A pressure suit at 30 kPa has to be closed round the neck of a robot that hangs inside it. The suit's closing plate fits like a lid over a round seat of 172 mm, with twelve M4 screws on a 164 mm circle, and hangs 455 N on it. The seat itself is clamped between two flanges of 120 mm by six M6 screws on a 104 mm circle, with bonded seals under their heads. A spigot of 59.95 mm on the upper flange centres it, and hoses pass through the middle. Nothing may leak past the plate, the screws or the upper flange. The lab needs one, and changes suits often.

The part is a flat ring, turned from 6061-T6: 171.9 mm outside, 60 mm inside and 16 mm thick.

Two leak paths need a seal in this part. Toward the closing plate, a 3 mm O-ring sits in the rim, below the screws, so the screws lie outside the pressure. Toward the upper flange, a 1.5 mm O-ring lies in a face groove of about 115 mm, outside the six M6 holes.

The thickness comes from the rim. The twelve M4 threads are blind and their drillings go 7.7 mm down from the top, almost above the root of the O-ring groove, whose upper edge is 6.4 mm from the bottom. At 16 mm about 2 mm of metal stays between them; at 14 mm they would meet. The top edge is bevelled, so that the plate's recess slides on easily.

CAD program (FreeCAD, mm):

```python
"""Suit plug. The plate that closes a suit's neck ring belongs to that suit. It fits over this plug like a lid, and has a bore of 156 that passes the plate at the top of the robot's head.
The O-ring in the rim seals it on the suit's side of its twelve M4 screws, whose threads are blind"""

import math
import FreeCAD as App
import Part
from FreeCAD import Vector

PITCH = {2.5: 0.45, 3: 0.5, 4: 0.7, 5: 0.8, 6: 1, 8: 1.25, 10: 1.5, 12: 1.75, 16: 2}
CLEARANCE = {2.5: 2.9, 3: 3.4, 4: 4.5, 5: 5.5, 6: 6.6, 8: 9, 10: 11, 12: 13, 16: 17}
LEAD_IN = 0.4
CORD, GROOVE_DEEP, GROOVE_WIDE = 1.5, 1.2, 2.1  # O-rings, squeezed by a fifth
NECK = {"spigot": 60, "screws": 104, "seal": 114}
SUIT_PLUG = {"d": 172, "t": 16, "screws": 164, "count": 12, "cord": 3, "groove": (2.2, 6.4)}


def polar(r, angle, z):
    return Vector(r * math.cos(math.radians(angle)), r * math.sin(math.radians(angle)), z)


def turned(profile):
    """Revolves a profile of corners (radius, z) about z."""
    points = [Vector(x, 0, z) for x, z in profile]
    face = Part.Face(Part.makePolygon(points + points[:1]))
    return face.revolve(Vector(0, 0, 0), Vector(0, 0, 1), 360)


def bore(shape, places, *steps):
    """Stepped holes down from each place. A step is (diameter, depth)."""
    for d, depth in steps:
        shape = shape.cut([Part.makeCylinder(d / 2, depth, place, Vector(0, 0, -1)) for place in places])
    return shape


def thread(m, depth):
    """The steps of a blind thread, with room for the tap's lead and for its chips."""
    pitch = PITCH[m]
    depth += 1.5 * pitch - 0.5
    return (m, depth), (round(m - pitch + 0.001, 2), depth + 1.6 * pitch)


def neck_screws(z):
    return [polar(NECK["screws"] / 2, angle, z) for angle in range(0, 360, 60)]


p, bore_r, (low, high) = SUIT_PLUG, NECK["spigot"] / 2, SUIT_PLUG["groove"]
t = p["t"]
r, root = (p["d"] - 0.1) / 2, p["d"] / 2 - 0.8 * p["cord"]

part = turned([(bore_r, 0), (r - LEAD_IN, 0), (r, LEAD_IN), (r, low), (root, low), (root, high), (r, high), (r, t - 1.4), (r - 0.5, t), (bore_r + LEAD_IN, t), (bore_r, t - LEAD_IN)])

# seals to the upper flange, outside its screws
inner, outer = (NECK["seal"] + CORD - GROOVE_WIDE) / 2, (NECK["seal"] + CORD + GROOVE_WIDE) / 2
floor = Vector(0, 0, t - GROOVE_DEEP)
part = part.cut(Part.makeCylinder(outer, GROOVE_DEEP, floor).cut(Part.makeCylinder(inner, GROOVE_DEEP, floor)))

part = bore(part, neck_screws(t), (CLEARANCE[6], t))
part = bore(part, [polar(p["screws"] / 2, k * 360 / p["count"], t) for k in range(p["count"])], *thread(4, 6))

result = part
Part.show(result)
```
